The outlet of a turbomolecular pump needs a connection for the hose of its backing pump. It screws into the side of the aluminium base. Distances are outward from the port's seat, which is 69 mm from the pump's axis.
- Port: M18 x 1, threaded to 21.5 mm below the seat, with a 12 mm gas passage behind.
- Seal: an 18 x 2 mm O-ring in a step 23.2 mm across and 1.52 mm deep. The seat round it lies in a counterbore 29 mm wide and up to 3.5 mm deep.
- Outer end: KF16 flange, 30 mm outside, recess 17.2 x 2.5 mm, rim 3 mm, back at 15°. Its clamp needs room behind it.
- Nothing may be more than 100 mm from the pump's axis.
- Fore-vacuum inside, atmosphere outside; air, nitrogen, argon, helium, hydrogen.
- Removable for service. 1,500 pumps a year, one each.

One turned piece of 304 stainless carries the thread, the collar and the KF16 flange, so only the O-ring seals it to the pump. Stainless gives a hard sealing face for a flange that is clamped again and again.

The collar is 28.5 mm across and 3 mm thick. It lands on the metal outside the O-ring's step, which fixes the squeeze at 24%. Mostly sunk in the counterbore, it leaves no room for a spanner, so the stub is tightened from inside. A 10 mm hexagon is broached in the inner 10 mm of the bore. The rest is 12 mm wide and lets the key through, 11.5 mm over its corners.

The flange's face is 19 mm from the seat, which puts its edge √(88² + 15²) = 89 mm from the axis. Behind it the 17 mm neck leaves room for the clamp. The thread and its relief take 20 of the port's 21.5 mm.

The part in build123d (millimetres):

```python
"""Foreline stub. A hexagon key reaches through the bore to tighten it."""

from math import radians, tan
from build123d import *

EDGE, LEAD = 0.3, 0.8  # broken edges; lead-in of the thread
PITCH = {3: 0.5, 4: 0.7, 5: 0.8, 6: 1, 8: 1.25, 12: 1.5, 18: 1}
KF_D, KF_RIM, KF_TAPER, KF_RECESS, KF_RECESS_L = 30, 3, 15, 17.2, 2.5  # KF16
PORT_L, PORT_NECK, PORT_BORE, PORT_COLLAR, PORT_COLLAR_T = 19, 17, 12, 28.5, 3
KF_BACK = PORT_L - KF_RIM - (KF_D - PORT_NECK) / 2 * tan(radians(KF_TAPER))
PORT_M, PORT_THREAD, PORT_RELIEF, PORT_KEY, PORT_KEY_L = 18, 20, 2, 10, 10


def half_section(*corners):
    """The face that is revolved about z. A corner is (diameter, z) or (diameter, z, chamfer)."""
    points, outline = [Vector(c[0] / 2, 0, c[1]) for c in corners], []
    for i, (corner, p) in enumerate(zip(corners, points)):
        neighbours = points[i - 1], points[(i + 1) % len(points)]
        outline += [p + (q - p).normalized() * corner[2] for q in neighbours] if corner[2:] else [p]
    return Face(Wire.make_polygon(outline))


def relief(m):
    """Diameter of the groove that a thread runs out into."""
    return m - 1.5 * PITCH[m]


with BuildPart() as stub:
    revolve(half_section(
        (PORT_BORE, PORT_KEY_L - PORT_THREAD), (PORT_KEY, PORT_KEY_L - PORT_THREAD), (PORT_KEY, -PORT_THREAD),
        (PORT_M, -PORT_THREAD, LEAD), (PORT_M, -PORT_RELIEF), (relief(PORT_M), -PORT_RELIEF),
        (relief(PORT_M), 0), (PORT_COLLAR, 0, EDGE), (PORT_COLLAR, PORT_COLLAR_T), (PORT_NECK, PORT_COLLAR_T), (PORT_NECK, KF_BACK),
        (KF_D, PORT_L - KF_RIM), (KF_D, PORT_L, EDGE), (KF_RECESS, PORT_L, EDGE), (KF_RECESS, PORT_L - KF_RECESS_L),
        (PORT_BORE, PORT_L - KF_RECESS_L, EDGE)), Axis.Z)
    with BuildSketch():
        RegularPolygon(PORT_KEY / 2, 6, major_radius=False)
    extrude(amount=-PORT_THREAD, mode=Mode.SUBTRACT)

result = stub.part
```
